If the carriage of a robot's linear track runs away, two polyurethane buffers at that end must stop it: 50 J within 25 mm, so about 1 kN mean and 2 kN peak on each. We need the solid abutment behind each buffer. It stands on the floor of an aluminium channel, centred 44.5 mm to the side of the ball screw's axis. The channel's wall is 58 mm from that axis, and 57 mm of height is free above the floor. The floor is 24 mm thick between 28 and 52 mm from the axis, and thinner elsewhere. The buffer is 24 mm wide and 49.8 mm high, and is bonded to the abutment's face. Some wash water gets in. Four per machine make 48 a year.

A buffer 24 x 49.8 mm needs a face slightly larger than itself. Standard flat bar of 25.4 x 50.8 mm gives that face as delivered, so the block is simply sawn 50 mm long from aluminium 6061-T6. It clears the channel's wall by 0.8 mm.

Two vertical M8 screws, 28 mm apart along the travel, go down into the thick part of the floor. The 2 kN peak acts at mid-height and tips the block with 2,000 N × 25.4 mm = 51 N m. The screw nearer the buffer then takes about 1.2 kN, far below its preload.

Counterbores 14.3 mm deep sink the heads. They also let a standard 50 mm screw reach 13.5 mm into the floor's thread without bottoming.

CAD program (build123d, mm):

```python
"""Stop block. The origin is the middle of its underside, on the channel's floor and 44.5 to the side of the ball screw's axis; x runs along the travel, z up."""

from collections import namedtuple
from functools import cache
from build123d import *

STOP_BLOCK = (50, 25.4, 50.8)
X, Y, Z = Vector(1, 0, 0), Vector(0, 1, 0), Vector(0, 0, 1)
CUT = Mode.SUBTRACT
SIDES = (-1, 1)


def spot(axis, w, u=0, v=0):
    """The point at w along the axis; (u, v) are (y, z) for x, (x, z) for y and (x, y) for z."""
    return Vector({"x": (w, u, v), "y": (u, w, v), "z": (u, v, w)}[axis])


def across(axis, w):
    return Plane(spot(axis, w), x_dir=Y if axis == "x" else X, z_dir={"x": X, "y": -Y, "z": Z}[axis])


def outline(points):
    """A polygon; a third number rounds that corner."""
    flat = [p[:2] for p in points]
    clockwise = sum(a[0] * b[1] - a[1] * b[0] for a, b in zip(flat, flat[1:] + flat[:1])) < 0
    with BuildSketch() as s:
        Polygon(*(flat[::-1] if clockwise else flat), align=None)
        for p in points:
            if len(p) > 2 and p[2]:
                fillet(s.vertices().sort_by_distance((p[0], p[1], 0))[0], p[2])
    return s.sketch


def oblong(u0, u1, v0, v1, r=0):
    with BuildSketch() as s:
        with Locations(((u0 + u1) / 2, (v0 + v1) / 2)):
            RectangleRounded(abs(u1 - u0), abs(v1 - v0), r) if r else Rectangle(abs(u1 - u0), abs(v1 - v0))
    return s.sketch


def pad(sketch, axis, a, b, mode=Mode.ADD, edge=(0, 0)):
    """Extrudes a sketch from a to b along the axis; edge rounds the rim at a and at b."""
    way = spot(axis, 1 if b > a else -1)
    with BuildPart() as p:
        extrude(across(axis, a) * sketch, abs(b - a), dir=way)
        for r, end in zip(edge, (0, -1)):
            if r:
                fillet(p.faces().sort_by(Axis((0, 0, 0), way))[end].outer_wire().edges(), r)
    add(p.part, mode=mode)


def spun(profile, mode=Mode.ADD):
    """Revolves a list of (radius, z) about z."""
    revolve(Plane.XZ * outline(profile), Axis.Z, mode=mode)


PITCH = {3: 0.5, 4: 0.7, 5: 0.8, 6: 1, 8: 1.25, 10: 1.5, 12: 1.75, 16: 2, 20: 2.5}
CLEAR = {3: 3.4, 4: 4.5, 5: 5.5, 6: 6.6, 8: 9, 10: 11, 12: 13.5, 16: 18}
HEAD_ROOM = {3: 6.5, 4: 8, 5: 10, 6: 11, 8: 14, 10: 18, 12: 20, 16: 34}
WASHER = {6: (6.4, 12, 1.6), 10: (10.5, 20, 2), 12: (13, 24, 2.5)}  # ISO 7089: bore, outside, thickness
Bore = namedtuple("Bore", "kind at way d depth m sunk blind room")


def bores(kind, d, axis, a, b, points, m=0, sunk=0, blind=False, room=0):
    return [Bore(kind, spot(axis, a, *p), spot(axis, 1 if b > a else -1), d, abs(b - a), m, sunk, blind, room) for p in points]


def cleared(m, axis, a, b, points, sunk=0, washer=False):
    """Clearance holes, counterbored so deep for the head or for its washer."""
    return bores("plain", CLEAR[m], axis, a, b, points, m, sunk, room=WASHER[m][1] + 2 if washer else HEAD_ROOM[m])


def bore_section(h):
    r, point = h.d / 2, 0.3 * h.d
    if h.kind == "tap":
        end = h.depth + 3 * PITCH[h.m]
        wall = [(h.m / 2, 0), (h.m / 2, h.depth)] + ([(r, h.depth), (r, end), (0, end + point)] if h.blind else [(0, h.depth)])
    elif h.kind == "ream" and h.blind:
        wall = [(r, 0), (r, h.depth), (r - 0.05, h.depth), (r - 0.05, h.depth + 1), (0, h.depth + 1 + point)]
    elif h.kind == "sink":
        wall = [(1.12 * h.m, 0), (r, 1.12 * h.m - r), (r, h.depth), (0, h.depth)]
    elif h.kind == "seat" and h.sunk:
        wall = [(r + h.sunk, 0), (r, h.sunk), (r, h.depth), (0, h.depth)]
    else:
        wall = ([(h.room / 2, 0), (h.room / 2, h.sunk), (r, h.sunk)] if h.sunk else [(r, 0)]) + [(r, h.depth), (0, h.depth)]
    return ((0, 0), *wall)


@cache
def bore_solid(section):
    with BuildPart() as p:
        spun(section)
    return p.part


def drill(holes):
    for section in dict.fromkeys(map(bore_section, holes)):
        tool = bore_solid(section)
        with Locations(*[Plane(h.at, z_dir=h.way) for h in holes if bore_section(h) == section]):
            add(tool, mode=CUT)


def flat_piece(sketch, t, holes=()):
    with BuildPart() as p:
        pad(sketch, "z", 0, t)
        drill(holes)
    return p.part


STOP_BLOCK_BOLTS = cleared(8, "z", STOP_BLOCK[2], 0, [(s * 14, 0) for s in SIDES], 14.3)

length, width, height = STOP_BLOCK

result = flat_piece(oblong(-length / 2, length / 2, -width / 2, width / 2), height, STOP_BLOCK_BOLTS)
```
